Standing on top of a 190 mm underwater hull, this mast holds a satellite and radio antenna at least 80 mm above the skin, with nothing conductive over it, and it must survive a snagged line pulling sideways at its head with 380 N. The datum is a coaxial socket on the hull's top, 18 mm wide for its first 6 mm and 12 mm wide up to 20 mm; M4-tapped studs, 8 mm in diameter and 8 mm high, stand 42 mm aft and 76 mm ahead of it. The antenna measures 36 x 62 x 7 mm, centred 17 mm aft, and hangs a 4 mm feed with a 7 x 18 mm plug straight down into the socket; a moulded collar on the feed, 7.9 mm wide and 4 mm long, has its underside 47 mm below the antenna's and stops the potting resin; everything is soaked in sea water at up to 1.0 MPa, the top may stand 130 mm above the hull, and 25 masts are built a year.

The antenna needs a plastic body, and at 25 a year a mould isn't worth having. I print it solid in ASA, lying on its side so that a knock bends it along the layers, and seal it with paint.

A slim column rises from a 142 x 32 mm foot to a head 54 mm wide. At 128 mm from the hull's axis the column is 80 mm long and 18 mm thick, and the sideways pull gives about 10 MPa there, well within printed ASA.

The antenna lies 92 mm above the skin in an open pocket, on four pips, with 2 mm of room all round for potting resin. The resin also follows the feed down an 8 mm bore. Below that the plug sits in a flooded well, with a vent at the top and a drain at the skin, so there is no trapped air to crush and it can be rinsed. The well is eight-sided, so its roof prints without support.

Each stud passes through the foot with 0.5 mm of float, into a 16 mm recess for a cushion and washer. A dome surrounds the aft one.

The part in CadQuery (millimetres):

```python
"""Mast. The origin is on the hull's axis, 94.2 below the socket's seat; Y points forward, Z up."""

import cadquery as cq

HULL_R = 95
PORT_FACE_D = 19
PORT_SEAT_R = 94.2
STUD_D = 8
STUD_HEIGHT = 8
STUD_TOP = HULL_R + STUD_HEIGHT
FOOT_TOP = STUD_TOP + 4
FOOT_FLOAT, FOOT_WASHER, CUSHION, CUSHION_SQUEEZE = 0.5, (4.3, 15, 1.5), (8, 15, 2), 0.4
FOOT_SEAT, FOOT_RECESS_D = STUD_TOP - CUSHION[2] + CUSHION_SQUEEZE, FOOT_WASHER[1] + 2 * FOOT_FLOAT
MAST_FOOT = (-55, 87, 32)
MAST_SCREWS = (-42, 76)
MAST_BOSS_R = 11.5
MAST_ROWS = [(105, -36, 67, 27), (114, -33, 57, 21), (128, -31, 49, 18), (146, -31, 43, 17),
             (165, -32, 37, 17), (176, -35, 34, 20), (185, -44, 33, 32)]  # height, aft, front, thickness
MAST_HEAD, MAST_HEAD_Z, MAST_TOP = (-58, 36, 54), 182, 198
ANTENNA, ANTENNA_Y, ANTENNA_Z, RESIN = (36, 62, 7), -17, 187, 2
FEED_D = 4
FEED_COLLAR_Z = 140
FEED_COLLAR = 4
FEED_BORE_D, WELL_D, WELL_VENT_D = FEED_D + 2 * RESIN, 10, 3
FEED_SOCKET, FEED_SOCKET_BASE = (12, 20), 6


def saddle():
    """The hull's cylinder, which hollows the underside of a fitting to the hull's radius."""
    return cq.Workplane("XZ").circle(HULL_R).extrude(250, both=True)


def foot_hole(y):
    """In a plastic foot: a loose hole for a weld stud, and the recess for its cushion and washer."""
    r, sink_r, bottom = STUD_D / 2 + FOOT_FLOAT, (STUD_D + 4.6) / 2, HULL_R - 1  # countersunk for the weld
    return (
        cq.Workplane("XZ", origin=(0, y, 0))
        .moveTo(0, bottom)
        .lineTo(sink_r, bottom)
        .lineTo(r, bottom + sink_r - r)
        .lineTo(r, FOOT_SEAT)
        .lineTo(FOOT_RECESS_D / 2, FOOT_SEAT)
        .lineTo(FOOT_RECESS_D / 2, FOOT_SEAT + 20)
        .lineTo(0, FOOT_SEAT + 20)
        .close()
        .revolve(360, (0, 0, 0), (0, 1, 0))
    )


FOOT_BLANK = 18  # a foot's height before it is hollowed to the hull


def resin_room():
    """The antenna's pocket, less the four pips that hold it off the floor, and the feed's bore down to its collar."""
    floor = (0, ANTENNA_Y, ANTENNA_Z - RESIN)
    pocket = (
        cq.Workplane(origin=floor)
        .box(ANTENNA[0] + 2 * RESIN, ANTENNA[1] + 2 * RESIN, MAST_TOP - ANTENNA_Z + RESIN, centered=(True, True, False))
        .edges("|Z")
        .fillet(8 + RESIN)
    )
    bore = (
        cq.Workplane(origin=(0, 0, ANTENNA_Z))
        .circle(FEED_BORE_D / 2)
        .extrude(-(ANTENNA_Z - FEED_COLLAR_Z - FEED_COLLAR))
    )
    pips = (
        cq.Workplane(origin=floor)
        .rarray(ANTENNA[0] - 12, ANTENNA[1] - 12, 2, 2)
        .circle(2)
        .extrude(RESIN)
    )
    return pocket.union(bore).cut(pips)


aft, front, width = MAST_HEAD
head = (
    cq.Workplane(origin=(0, 0, MAST_HEAD_Z))
    .moveTo(-width / 2, -10)
    .lineTo(-width / 2, aft)
    .lineTo(width / 2, aft)
    .lineTo(width / 2, -10)
    .ellipseArc(width / 2, front + 10, 0, 180)
    .close()
    .extrude(MAST_TOP - MAST_HEAD_Z)
    .edges("|Z and <Y")
    .fillet(6)
    .edges(">Z")
    .chamfer(2)
    .edges("<Z")
    .fillet(3)
)

foot = (
    cq.Workplane(origin=(0, (MAST_FOOT[0] + MAST_FOOT[1]) / 2, FOOT_TOP - FOOT_BLANK))
    .box(MAST_FOOT[2], MAST_FOOT[1] - MAST_FOOT[0], FOOT_BLANK, centered=(True, True, False))
    .edges("|Z")
    .fillet(12)
    .edges(">Z")
    .fillet(2)
)
boss = cq.Workplane(origin=(0, MAST_SCREWS[0], FOOT_TOP - 1)).sphere(MAST_BOSS_R)

rows = [
    cq.Workplane(origin=(0, (trail + lead) / 2, z))
    .ellipse((lead - trail) / 2, thick / 2, rotation_angle=90)
    .val()
    for z, trail, lead, thick in MAST_ROWS
]
stem = cq.Workplane(obj=cq.Solid.makeLoft(rows))

piece = foot.union(boss).union(stem).union(head).cut(saddle()).cut(resin_room())

for d, top in ((FEED_BORE_D, ANTENNA_Z), (FEED_SOCKET[0] + 3, PORT_SEAT_R + FEED_SOCKET[1] + 1),
               (PORT_FACE_D + 2, PORT_SEAT_R + FEED_SOCKET_BASE + 1)):
    piece = piece.cut(cq.Workplane().circle(d / 2).extrude(top))

# the well is eight-sided, so that its roof prints without support
well = cq.Workplane().polygon(8, WELL_D, circumscribed=True).extrude(FEED_COLLAR_Z)
piece = piece.cut(well)

for z in (FEED_COLLAR_Z - 2, HULL_R):  # the well's vent and drain, by which it is rinsed
    piece = piece.cut(cq.Workplane("YZ", origin=(0, 0, z)).circle(WELL_VENT_D / 2).extrude(-MAST_FOOT[2]))

for y in MAST_SCREWS:
    piece = piece.cut(foot_hole(y))

result = piece
```
